At the motor end of a welding robot's covered linear track, this piece closes the bed, carries the belt pulley's brackets and stops the carriage, which may push with 2 kN; 60 are needed a year. Measured from the track's middle and the beams' underside, it meets two beams with M8 threads at ±79.5 mm, 25 and 61 mm up; two brackets outside with M8 threads at ±37.5 mm, 30 mm above and below the belt's axis at 80.1 mm; rubber buffers, 30 mm across on M8 studs, at ±160 mm and 201 mm up; and a lid with five M5 screws, 53 mm apart, at 174 mm. A belt 32 mm wide and 66 mm high passes through, side sheets reach out to 104 mm up to a height of about 80 mm and to 123 mm above that, a box 166 × 112 mm centred on the belt closes against the outside, and an M6 earth screw is needed.

A flat outline with many holes suits laser-cut S235, drilled and tapped in a jig. The outline steps from 208 to 246 mm wide to close the side sheets' ends, then to 350 mm to back the buffers.

The belt passes a 44 × 84 mm window with 6 mm to spare at each side and 9 mm above and below. The box's walls land on the heads of the beam screws, so these are sunk 9 mm.

Thickness is 20 mm. With 2 kN on the buffers, the section beside the window at the upper beam screws bends under 2000 × 140 = 280 N m. About 136 mm of width remains there, which gives 31 MPa. The plate would tip about its lower edge, which puts about 2.8 kN on each upper M8.

The lid's M5 threads and the earth screw's M6 thread are cut through the plate, so they need no nuts.

The model, in CadQuery:

```python
"""Far plate: x from the track's middle, y up from the beams' underside, z outward from the beams' ends."""

import cadquery as cq

CLEAR = {3: 3.4, 4: 4.5, 5: 5.5, 6: 6.6, 8: 9, 12: 14}
CAP_HEAD = {3: 5.5, 4: 7, 5: 8.5, 6: 10, 8: 13, 12: 18}
TABLE_H = 900
PLATE_T = 20
FOOT_T = 11.5
BED_Z = TABLE_H + FOOT_T
BEAM_H = 86
BEAM_X = 79.5
BEAM_PORTS = (25, 61)
BLOCK_H = 40
RAIL_Z = BED_Z + BEAM_H
PLATE_STEPS = ((104, 80), (123, 121), (175, 218))  # half width, and the height that it runs to
PLATE_R = 10
BUFFER_X = 160
BUFFER_Z = 201
EARTH_AT = (162, 150)
COVER_SCREWS = [53 * k for k in range(-2, 3)]
COVER_SCREW_Z = 174
PULLEY_D = 61.8
BELT_T = 2
WINDOW = (44, 84)
FORK_X = 37.5
FORK_BOLT_Z = 30
SADDLE_Z = RAIL_Z + BLOCK_H
LAND_H = 3
CLAMP_T = 10
BELT_Z = SADDLE_Z - LAND_H - CLAMP_T - BELT_T - PULLEY_D / 2

PLATE_BOLTS = [(x, z) for x in (-BEAM_X, BEAM_X) for z in BEAM_PORTS]
PLATE_FORKS = [(x, BELT_Z - BED_Z + z) for x in (-FORK_X, FORK_X) for z in (-FORK_BOLT_Z, FORK_BOLT_Z)]
PLATE_BUFFERS = [(x, BUFFER_Z) for x in (-BUFFER_X, BUFFER_X)]
PLATE_COVER = [(x, COVER_SCREW_Z) for x in COVER_SCREWS]

heights = [0] + [h for _, h in PLATE_STEPS]
right = [(x, heights[k + n]) for k, (x, _) in enumerate(PLATE_STEPS) for n in (0, 1)]

window = (
    cq.Workplane("XY", origin=(0, BELT_Z - BED_Z, 0))
    .rect(*WINDOW)
    .extrude(PLATE_T)
    .edges("|Z")
    .fillet(PLATE_R)
)

plate = (
    cq.Workplane("XY")
    .polyline(right + [(-x, y) for x, y in reversed(right)])
    .close()
    .extrude(PLATE_T)
    .edges("|Z and >Y")
    .fillet(PLATE_R)
    .cut(window)
)

plate = (
    plate.faces(">Z")
    .workplane(origin=(0, 0, PLATE_T))
    .pushPoints(PLATE_BOLTS)
    .cboreHole(CLEAR[8], CAP_HEAD[8] + 1, 9)
    .pushPoints(PLATE_FORKS + PLATE_BUFFERS)
    .hole(CLEAR[8])
    .pushPoints(PLATE_COVER)
    .hole(5)
    .pushPoints([EARTH_AT])
    .hole(6)
)

result = plate
```
